Our toy figure needs a plain head. Its torso is 23 mm wide, and the head should look right on it, somewhere between 20 and 26 mm across.

It sits on a flat wooden neck that stands 14 mm above the shoulders. The neck is 4 mm wide across the figure and 3 mm thick, with 0.4 mm chamfers at its top corners. A child pushes the head on, without glue, and it must stay there while the trunk rocks 34° forward and 44° back, 39 times a minute.

Weight matters. The head's centre will be about 44 mm above the hips, and a very small solar motor has to lift it on every stroke. The whole figure may ask for about 1 mN m. There is no other load. The toy stands indoors in the sun. 20,000 heads a year.

Lifting decides the material. A 23 mm ball has 6.4 cm³. In wood at 0.6 g/cm³ it weighs 3.8 g, and at 44° of lean it asks 3.8 g × 9.81 × 44 mm × sin 44°, or 1.1 mN m, at the hips. On the way up this takes up to 0.5 mN m at the gear motor's shaft, half the figure's share. In bead foam it weighs next to nothing.

The beads are fused in a two-part mould. Its seam, 0.3 mm wide and 0.1 high, runs over the crown from face to nape. A slide from below forms the socket.

The socket is 2.4 x 3.4 mm at its inner end, 0.6 mm under the neck each way, so the soft foam grips. It widens by half a degree a side toward its mouth, which lets the slide draw out and helps the neck in. It ends 2 mm above the ball's centre, so the neck holds the head past its middle. With the neck fully in, the ball clears the shoulders by 0.5 mm.

The part in FreeCAD (millimetres):

```python
"""Head. The origin is the ball's centre; TORSO_TOP and HEAD_Z are heights above the hips."""

import math

import FreeCAD as App
import Part
from FreeCAD import Vector

T = 3  # bought at 2.9 to 3.1
DRAFT = 1
TORSO_TOP = 32
NECK_W = 4
NECK_L, FOAM_GRIP = 14, 0.6  # inside the head
HEAD_D, HEAD_Z = 23, 44
SEAM_W, SEAM_H = 0.3, 0.1  # the mould's seam, over the crown from face to nape


def head_ball():
    r = HEAD_D / 2
    y = SEAM_W / 2
    x = math.sqrt(r**2 - y**2)
    mid = (math.asin(y / r) + math.pi / 2) / 2
    mx, my = r * math.cos(mid), r * math.sin(mid)
    bottom, top = Vector(0, -r, 0), Vector(0, r, 0)
    low, high = Vector(x, -y, 0), Vector(x, y, 0)
    low_out, high_out = Vector(r + SEAM_H, -y, 0), Vector(r + SEAM_H, y, 0)
    profile = Part.Wire([
        Part.Arc(bottom, Vector(mx, -my, 0), low).toShape(),
        Part.LineSegment(low, low_out).toShape(),
        Part.LineSegment(low_out, high_out).toShape(),
        Part.LineSegment(high_out, high).toShape(),
        Part.Arc(high, Vector(mx, my, 0), top).toShape(),
        Part.LineSegment(top, bottom).toShape(),
    ])
    return Part.Face(profile).revolve(Vector(0, 0, 0), Vector(0, 1, 0), 360)


def rectangle(length, width, z):
    x, y = length / 2, width / 2
    return Part.makePolygon([
        Vector(-x, -y, z),
        Vector(x, -y, z),
        Vector(x, y, z),
        Vector(-x, y, z),
        Vector(-x, -y, z),
    ])


# socket for the neck
socket_z = TORSO_TOP + NECK_L - HEAD_Z
socket_l, socket_w = T - FOAM_GRIP, NECK_W - FOAM_GRIP
flare = 2 * HEAD_D * math.tan(math.radians(DRAFT / 2))
socket = Part.makeLoft([
    rectangle(socket_l, socket_w, socket_z),
    rectangle(socket_l + flare, socket_w + flare, socket_z - HEAD_D),
], True, True)

result = head_ball().cut(socket)
Part.show(result)
```
